An underwater vehicle needs more lift under its foredeck. The room is a saddle over a round housing, with one piece on each side of the centre line. x is from the centre line, z from the ground, in mm.

- Housing below: 200 diameter, axis at x 0, z 150. It slides out fore and aft, so keep at least 1 clear.
- Second housing: 140 diameter, axis at x 179, z 150; keep clear.
- Deck's inner face: z 287 at the centre line, falling to z 280 at x 107.
- Frame rail: inner face at x 107, from z 254 to 274. The piece is held here.
- Free length between a hatch and a rib: 399.
- Lift: at least 1.6 kg a piece in seawater, at 30 bar.
- Eighty pieces a year; left and right should be the same.

Lift comes from filling the room, so the section follows its neighbours. I choose rigid closed-cell PVC foam of 250 kg/m³. It should crush only at about 50 bar, which the supplier must confirm.

The underside is a chain of straight cuts round the lower housing, at least 1.3 mm clear of it everywhere. The top stays 1 to 3 mm under the deck. The outer face is flat at x 107 and is glued to the rail. At its foot it still clears the side housing by about 2 mm.

The section measures about 6,000 mm². At 395 mm long, 4 mm less than the free length, that is 2.37 L. The lift is 2.37 × (1.025 − 0.25) = 1.8 kg.

The section is constant, so a contour-cut strip is simply sawn to length. Turned end for end, the same piece fits the other side.

CAD program (CadQuery, mm):

```python
"""Deck foam: x from the centre line, y up from the ground (the brief's z), z along the piece."""

import cadquery as cq

RAIL = 20
RAIL_X = 117
DECK_FOAM_Y = (1622, 2017)


def saddle_section(edge, ridge):
    """Half of the room between the top rails, from the centre housing up to a deck."""
    inner = RAIL_X - RAIL / 2
    return [(0.5, ridge), (55, ridge - 2), (inner, edge), (inner, 158), (102, 158), (97, 183), (86, 205), (69, 226), (48, 240), (25, 249), (0.5, 252)]


DECK_FOAM_SECTION = saddle_section(279, 285)
length = DECK_FOAM_Y[1] - DECK_FOAM_Y[0]

result = cq.Workplane("XY").polyline(DECK_FOAM_SECTION).close().extrude(length)
```
